In each joint drive of a robot, a magnet on the end of a thin pin shows an encoder chip the angle of the output, and this piece joins the two. The pin is 2 mm thick and the magnet 4 mm across and 2 mm long; taking the pin's end as zero, the magnet's far face must stand at 4 mm, and the circuit board with the chip begins at 6.5. All this sits inside a 6.0 mm bore, free from 5 mm before the pin's end, in a shaft that spins round it at up to about 7,000 rpm, so it must run true and never touch. It carries no load beyond the magnet's own weight, and 4,600 are needed a year.

The holder must not disturb the magnet's field, so ordinary steel is out. Brass is non-magnetic and turns cleanly at this size.

It is a plain cylinder, 5.2 mm across and 8 mm long, which leaves 0.4 mm to the spinning bore. One end has a 2.05 mm hole, 4 mm deep, for the pin; the other a 4.1 mm cup, 2 mm deep, for the magnet. Between them a web of 2 mm stops both parts, so the magnet's height comes from the lathe and not from the assembler's hand.

Pin and magnet are bonded in. A 1 mm hole through the web lets the air out when the pin goes home. The cup is turned and the piece parted off, then it is turned round for the pin's bore.

The model, in CadQuery:

```python
"""Magnet holder. Pin and magnet stop on the two sides of its web. The three are bonded, wiped and cured outside the drive, and run 0.4 clear of the rotor's bore.

Z is its axis, and z = 0 the drive's output face: the pin's end lies at z = -48.5, and the magnet beyond it, toward -z."""

import cadquery as cq

PIN_END = 48.5
VENT_D = 1
HOLDER_D, HOLDER_AT, HOLDER_BORE, MAGNET_AT, OUTPUT_MAGNET = 5.2, 44.5, 2.05, 50.5, (4, 2)

cup, end = OUTPUT_MAGNET[0] + 0.1, MAGNET_AT + OUTPUT_MAGNET[1]

holder = (
    cq.Workplane("XY", origin=(0, 0, -end))
    .circle(HOLDER_D / 2)
    .extrude(end - HOLDER_AT)
    .faces("<Z")
    .edges()
    .chamfer(0.2)
    .faces(">Z")
    .workplane()
    .cboreHole(VENT_D, HOLDER_BORE, PIN_END - HOLDER_AT)
    .faces("<Z")
    .workplane()
    .hole(cup, OUTPUT_MAGNET[1])
)

result = holder
```
